- Function: carry one signal, and up to 0.48 A, from an RJ45 plug blade to a circuit board.
- Datum: the contact's own plug line at x 0; y rearward from the jack's face, z up from its axis, mm.
- Board: front at y 14.0, 1.6 thick, hole 0.8 at x -1.02, z 4.85.
- Plastic anchor: y 12.6 to 14.0, with a seat 0.74 wide and 0.4 high round that line; loaded from the front.
- Comb: slot 0.6 wide, floor at z 0.2, teeth from y 9.7 to 10.7.
- A neighbouring contact crosses above, its centreline at z 5.75.
- Housing front wall ends at y 0.8. The plug enters below z 2.75 and lifts the contact about 0.7.
- At least 1 N on the plug, for 750 matings.
- Four per jack: 2,000,000 a year.

At least 1 N after a 0.7 mm lift calls for a long, soft spring in a short space. The strip runs forward from the anchor at z 4.85, turns down at y 3.3 and slopes back at 21 degrees to the comb. Both the straight run and the slope then flex. I estimate about 1.5 N, still to be tested.

It is 0.4 mm phosphor bronze from a progressive die, bent to a 0.8 mm inner radius. Gold over nickel goes only where the plug wipes, since two million a year make gold costly.

The strip is 0.6 mm wide and narrows to 0.48 mm for the comb's slot. Between y 4.8 and 6.6 it jogs one pitch sideways, crossing its neighbour with 0.5 mm between them, which counters the plug's crosstalk. A 0.8 mm shank bites into the anchor up to a 1.1 mm head, and a 0.48 mm tail passes through the board for soldering.

The part in CadQuery (millimetres):

```python
"""Low contact."""

from math import cos, radians, sin, tan
import cadquery as cq

PITCH = 1.02
LEDGE_TOP = 3.5
SHIM, BEND_R, STRIP_W, CONTACT_W = 0.4, 0.8, 0.6, 0.48
CONTACT_FRONT, CONTACT_NECK, CONTACT_TIP, CONTACT_ANGLE, JOG_Y = 3.3, 4.6, 10.3, 21, (4.8, 6.6)
LOW_Z = 4.85
HIGH_Z = 5.75
TAIL_OUT = 0.6
HEAD_W = 1.1
HEAD_L = 0.5
SHANK_W = 0.8
COMB_Z = (0.2, 2.1)
ANCHOR_Y = 12.6
BOARD_T = 1.6
BOARD_Y = 14.0
BOARD_BACK = BOARD_Y + BOARD_T
JOG = {LOW_Z: -PITCH, HIGH_Z: PITCH}  # so that 2 crosses 3, 4 crosses 5 and 6 crosses 7, against the plug's crosstalk


def contact_path(height):
    """From the tail forward, down, and back to the comb; the plug's blade lifts the slope by 0.7, with about 1.5 N."""
    tip_z = COMB_Z[0] + SHIM / 2
    knee = tip_z + (CONTACT_TIP - CONTACT_FRONT) * tan(radians(CONTACT_ANGLE))
    return [(BOARD_BACK + TAIL_OUT, height), (CONTACT_FRONT, height), (CONTACT_FRONT, knee), (CONTACT_TIP, tip_z)]


def contact_run(height):
    """(y, middle, width) along the straight run: tail, the shank that bites in the carrier, its head, and the jog across the neighbour."""
    x, head = JOG[height], ANCHOR_Y - HEAD_L
    return [(BOARD_BACK + TAIL_OUT, x, CONTACT_W), (BOARD_Y, x, CONTACT_W), (BOARD_Y - 0.3, x, SHANK_W), (ANCHOR_Y, x, SHANK_W), (ANCHOR_Y, x, HEAD_W),
            (head, x, HEAD_W), (head, x, STRIP_W), (JOG_Y[1], x, STRIP_W), (JOG_Y[0], 0, STRIP_W)]


height = LOW_Z

# edge view of the bent strip, half the thickness to each side of its middle line
knee, (tip_y, tip_z) = contact_path(height)[2][1], contact_path(height)[3]
half, angle = SHIM / 2, radians(CONTACT_ANGLE)
dy, dz = half * sin(angle), half * cos(angle)
shift = half * (1 / cos(angle) - tan(angle))
profile = [
    (JOG_Y[0], height + half),
    (CONTACT_FRONT - half, height + half),
    (CONTACT_FRONT - half, knee - shift),
    (tip_y - dy, tip_z - dz),
    (tip_y + dy, tip_z + dz),
    (CONTACT_FRONT + half, knee + shift),
    (CONTACT_FRONT + half, height - half),
    (JOG_Y[0], height - half),
]
contact = (
    cq.Workplane("YZ")
    .polyline(profile).close()
    .extrude(STRIP_W / 2, both=True)
    .edges("|X and <<Y[-2]").fillet(BEND_R)  # inside of the bends
    .edges("|X and <Y").fillet(BEND_R + SHIM)  # outside of the bends
)

# narrower where it enters the plug
side = (CONTACT_W + STRIP_W) / 2
neck = (
    cq.Workplane("XY", origin=(0, CONTACT_NECK, -1))
    .pushPoints([(-side, 0), (side, 0)])
    .box(STRIP_W, BOARD_Y - CONTACT_NECK, LEDGE_TOP + 1, centered=(True, False, False))
)
contact = contact.cut(neck)

run = contact_run(height)
straight = (
    cq.Workplane("XY", origin=(0, 0, height))
    .polyline([(x + w / 2, y) for y, x, w in run] + [(x - w / 2, y) for y, x, w in reversed(run)])
    .close()
    .extrude(SHIM / 2, both=True)
)

result = contact.union(straight)
```
